Here is the upper half of a drone's nose housing. It keeps spray off the satellite receiver, two antennas and the flight electronics, and it must let radio signals through.

Datum: middle of the frame's front face, at the beams' top; forward and up are positive.
- Antennas: 28 mm thick, at ±162 across, 4 forward, tops at 63.
- Receiver: 92 x 42 mm, centred 28 behind the face, top at 32.
- Lower shell: 2 mm wall, edge at -10, corners at ±90 across, 141 forward; ±160, 103; ±178, 45; ±207, 21; ±207, 12.5, from where it runs in at 45° to the frame. It has a lip 2.5 mm high on the inner half of its wall, but none where the edge runs in at 45°: there the lip runs straight on, to 5.5 forward. Screw bosses: ±193, 12; ±127, 110; 0, 131.
- Two M3 pillars: ±107, 4 forward, tops at 25.
- An 8 mm foam strip, 6 wide, lies on the frame's top: across it, 50 to 56 behind the face, and from there forward at 189 to 195 on both sides.
- The tank's front, 208 mm wide, stands 56 behind the face and slides up past it. Behind that the tank widens, to 252 at 88 and 273 at 106.

It comes off for repairs, in sun and chemicals. 1,000 a year.

Radio has to pass, so metal is out. PC-ABS, injection moulded with a 2 mm wall, is light and tough, and everything can be drawn from the mould in one direction. But sun makes it brittle, and the solvents in sprays crack it where it is under stress, as at the screws. So the cover is moulded, with the same wall, in a UV-stabilised PC-PBT, which resists both far better. It shrinks a little more, and the mould is cut to suit.

Each antenna gets its own round post, 37 mm across at the top and widening by 3° downward. Its ceiling is 4 mm above the antenna. This keeps the sides of the cover low. The domed middle rises to about 73, 4 mm higher than the posts, and clears the receiver by about 30 mm.

In the middle, the back edge ends 53 mm behind the frame's face, 3 mm short of the tank. Where the cover crosses the frame it stops 6 mm above it and squeezes the 8 mm foam by a quarter. Along the seam a rebate takes the lower shell's lip.

All seven screws go in from above, down 6.4 mm wells with a 2 mm floor, so the cover lifts off with a screwdriver and a key. Five wells stand on the shell's bosses and two on the pillars, which hold the cover's back. Thin ribs close the side wings. Where the shell's edge turns in at 45°, their outer ends follow it and stand on it; ribs that ran straight across would leave a three-cornered hole on each side, 6 mm along its short sides. Where a rib crosses the shell's lip, the rebate leaves a slit half a millimetre wide beside the lip.

CAD program (CadQuery, mm):

```python
"""Nose cover, in UV-stabilised PC-PBT. Forward is -y; the brief's datum lies at (0, -326, 598)."""

import math
import cadquery as cq

CAST_DRAFT = 1.5
SIDES = (1, -1)  # left, right
FRAME_Z = 568
BEAM_H = 60
BEAM_END = 326
BEAM_TOP = FRAME_Z + BEAM_H / 2
COVER_WALL, SEAM_Z, COVER_X = 2, 588, 207
COVER_BACK, COVER_SILL = BEAM_END + 1.5, 604
NOSE_RIM = [(90, -467), (160, -429), (178, -371), (COVER_X, -347)]
NOSE_PLAN = [*NOSE_RIM, (COVER_X, -231), (163, -220), (134, -235), (112, -273)]
NOSE_DECK = [(-480, 601), (-340, 611), (-210, 612)]
NOSE_STEP_PLAN = [(140, -490), (128, -338), (166, -302), (168, -200)]
NOSE_STEP = [(-495, 614), (-340, 629), (-195, 631)]
DOME_PLAN = [(90, -480), (118, -262)]
DOME_ROWS = [(-485, 615, 2), (-440, 638, 6), (-395, 654, 9), (-350, 665, 9), (-305, 670, 7), (-260, 668, 5)]  # y, height of the ridges, sag between them
POST_AT, POST_D, POST_TOP, POST_TAPER = (162, -330), 37, 667, 3
BRACKET_T = 5  # under the antennas
NOSE_SCREWS = [(193, -338), (-193, -338), (127, -436), (-127, -436), (0, -457)]
NOSE_STAYS = [(s * 107, -330, BEAM_TOP + BRACKET_T) for s in SIDES]
WELL_D, WELL_FLOOR, STAY_H = 6.4, 2, 20
LIP_H = 2.5
BULKHEAD = [(110, -273.6), (192.6, -273.6), (192.6, -329), (197, -329), (206, -338), (206, -339.7), (196.5, -330.2), (191.4, -330.2), (191.4, -274.8), (110, -274.8)]  # it closes the nose's wings; its outer end stands on the shell's slanting edge


def slope(degrees):
    return math.tan(math.radians(degrees))


def outline(points, inset=0):
    """The corners of a polygon, counterclockwise, with every edge moved in by the inset."""
    flat = list(points)
    if sum(a[0] * b[1] - a[1] * b[0] for a, b in zip(flat, flat[1:] + flat[:1])) < 0:
        flat.reverse()
    corners = []
    for a, b, c in zip(flat[-1:] + flat[:-1], flat, flat[1:] + flat[:1]):
        u = (cq.Vector(*b) - cq.Vector(*a)).normalized()
        v = (cq.Vector(*c) - cq.Vector(*b)).normalized()
        k = inset / (1 + u.dot(v))
        corners.append((b[0] - k * (u.y + v.y), b[1] + k * (u.x + v.x)))
    return corners


def both(half):
    """A symmetric outline from its half."""
    return [*half, *((-p[0], *p[1:]) for p in reversed(half))]


def ring(points, z):
    return [cq.Vector(x, y, z) for x, y in points]


def drafted(points, z, height, wall, angle, neutral=0):
    """A block with leaning flat sides; its outline is true at the neutral height above z."""
    low = ring(outline(points, wall - neutral * slope(angle)), z)
    high = ring(outline(points, wall + (height - neutral) * slope(angle)), z + height)
    loops = [low, high]
    for i in range(len(low)):
        loops.append([low[i - 1], low[i], high[i], high[i - 1]])
    faces = [cq.Face.makeFromWires(cq.Wire.makePolygon(loop, close=True)) for loop in loops]
    return cq.Workplane(obj=cq.Solid.makeSolid(cq.Shell.makeShell(faces)))


def arched(points, inset=0):
    """All that lies under an arc of the side view."""
    a, b, c = ((y, z - inset) for y, z in points)
    return (
        cq.Workplane("YZ", origin=(-300, 0, 0))
        .moveTo(*a)
        .threePointArc(b, c)
        .lineTo(c[0], 560)
        .lineTo(a[0], 560)
        .close()
        .extrude(600)
    )


def skirt(plan, wall):
    """The drafted wall of a cover, from the seam up; the room in it reaches past the seam."""
    return drafted(both(plan), SEAM_Z - bool(wall), 90, wall, CAST_DRAFT)


def leaning(plan, wall, lean):
    return drafted(both(plan), COVER_SILL - 8, 80, wall / math.cos(math.radians(lean)), lean, neutral=14)


def nose_body(wall=0):
    rows = []
    for y, z, sag in DOME_ROWS:
        edge = z + 0.7 * sag - wall
        rows.append(
            cq.Workplane("XZ", origin=(0, y, 0))
            .moveTo(130, edge)
            .threePointArc((0, z - sag - wall), (-130, edge))
            .lineTo(-130, 570)
            .lineTo(130, 570)
            .close()
            .val()
        )
    dome = cq.Workplane(obj=cq.Solid.makeLoft(rows))
    nose = (
        arched(NOSE_DECK, wall)
        .union(arched(NOSE_STEP, wall).intersect(leaning(NOSE_STEP_PLAN, wall, 15)))
        .union(dome.intersect(leaning(DOME_PLAN, wall, 8)))
        .intersect(skirt(NOSE_PLAN, wall))
    )
    r, high = POST_D / 2 - wall, POST_TOP - wall - COVER_SILL
    for s in SIDES:
        top = cq.Vector(s * POST_AT[0], POST_AT[1], POST_TOP - wall)
        post = cq.Solid.makeCone(r, r + high * slope(POST_TAPER), high, top, cq.Vector(0, 0, -1))
        nose = nose.union(cq.Workplane(obj=post))
    return nose


def frame_notch():
    """What the beams and the cross member take from an upper cover."""
    return (
        cq.Workplane("YZ", origin=(-600, 0, 0))
        .polyline([(-COVER_BACK - 0.8, SEAM_Z - 14), (-COVER_BACK + 0.8, COVER_SILL), (-150, COVER_SILL), (-150, SEAM_Z - 14)])
        .close()
        .extrude(1200)
    )


def wells(screws, stays):
    """Place and height of the face under each screw well of an upper cover."""
    return [(x, y, SEAM_Z) for x, y in screws] + [(x, y, z + STAY_H) for x, y, z in stays]


def seam_lip(play=0):
    """The inner half of a shell's wall stands up in a rebate of its cover."""
    plan = both(NOSE_PLAN)
    seam = cq.Workplane("XY", origin=(0, 0, SEAM_Z))
    inner = seam.polyline(outline(plan, COVER_WALL + 5 * play)).close().extrude(2 * LIP_H)
    front = (
        cq.Workplane("XY")
        .box(500, 200, 40, centered=(True, False, True))
        .translate((0, -(COVER_BACK + 4 - play) - 200, SEAM_Z))
    )
    return (
        cq.Workplane("XY", origin=(0, 0, SEAM_Z))
        .polyline(outline(plan, COVER_WALL / 2 - play))
        .close()
        .extrude(LIP_H + 2 * play)
        .cut(inner)
        .intersect(front)
    )


def cover_room(seats):
    room = nose_body(COVER_WALL)
    r = (WELL_D + 2.8) / 2
    for x, y, z in seats:
        high = 680 - z
        boss = cq.Solid.makeCone(r, r + high * slope(0.6), high, cq.Vector(x, y, z), cq.Vector(0, 0, 1))
        room = room.cut(cq.Workplane(obj=boss))
    low = cq.Wire.makePolygon(ring(outline(BULKHEAD), SEAM_Z), close=True)
    high = cq.Wire.makePolygon(ring(outline(BULKHEAD, -90 * slope(0.5)), SEAM_Z + 90), close=True)
    rib = cq.Workplane(obj=cq.Solid.makeLoft([low, high], True))
    return room.cut(rib).cut(rib.mirror("YZ")).union(seam_lip(0.1))


def well_bore():
    r, high = WELL_D / 2, 100
    return (
        cq.Workplane("XZ")
        .polyline([(0, 0), (1.7, 0), (1.7, WELL_FLOOR), (r, WELL_FLOOR), (r + high * slope(0.6), high), (0, high)])
        .close()
        .revolve(360, (0, 0, 0), (0, 1, 0))
    )


seats = wells(NOSE_SCREWS, NOSE_STAYS)

cover = nose_body().cut(cover_room(seats)).cut(frame_notch())
for seat in seats:
    cover = cover.cut(well_bore().translate(seat))

result = cover
```
